- Each eye of a robot puppy holds an infrared lamp. Its beam must leave through the lens, and not leak into the lit eye or the head, where a receiver sits.
- Datum: the front of the eye's circuit board.
- Lamp: 3 mm across, 5.2 mm high, with a 3.8 mm flange at its base. Two leads, 0.5 mm square and 2.54 mm apart, are soldered into the board.
- The lens's inner face is about 16.5 mm ahead of the board, 3 mm off the lamp's axis.
- The lamp should stand well forward, and keep its height while it is soldered.
- 0.03 W; no other load.
- 200,000 a year.

Light has to be stopped all the way from the board to the lens, so a tube round the lamp does it, and can hold the lamp at its height as well. It is ABS filled with carbon black, since ordinary black dye can let infrared through.

- **Length:** 16 mm, which ends just short of the lens and 1.8 mm ahead of the lamp's tip.
- **Seat:** a shoulder 9 mm above the board, where the bore narrows from 3.9 to about 3.2 mm. The lamp's 3.8 mm flange rests on it, and both leads, 3.1 mm across their corners, pass below.
- **Outside:** 6 mm at the tip and slightly more at the foot, for draft. The wall is about 1 mm at its thinnest.

Two core pins meet at the shoulder. The tube needs no fastening: once soldered, the lamp's leads hold it down on the board.

The model, in OpenSCAD:

```openscad
// Lamp tube. Keeps the infrared lamp's light out of the lit eye and the head. The lamp sits on its shoulder, and the lamp's leads hold it on the board.

$fn = 96;

DRAFT = 0.6;
LAMP_TUBE = [6, 16];
LAMP_SEAT = 9;

across = LAMP_TUBE[0];
long = LAMP_TUBE[1];

// A round post or hole along z, d across at start and widening toward end.
module peg(start, end, d, draft = DRAFT) {
    length = abs(end - start);
    translate([0, 0, start])
        rotate([end < start ? 180 : 0, 0, 0])
            cylinder(h = length, r1 = d / 2, r2 = d / 2 + length * tan(draft));
}

difference() {
    peg(long, 0, across);
    peg(LAMP_SEAT, long + 1, 3.9);
    peg(LAMP_SEAT + 1, -1, 3.2);
}
```
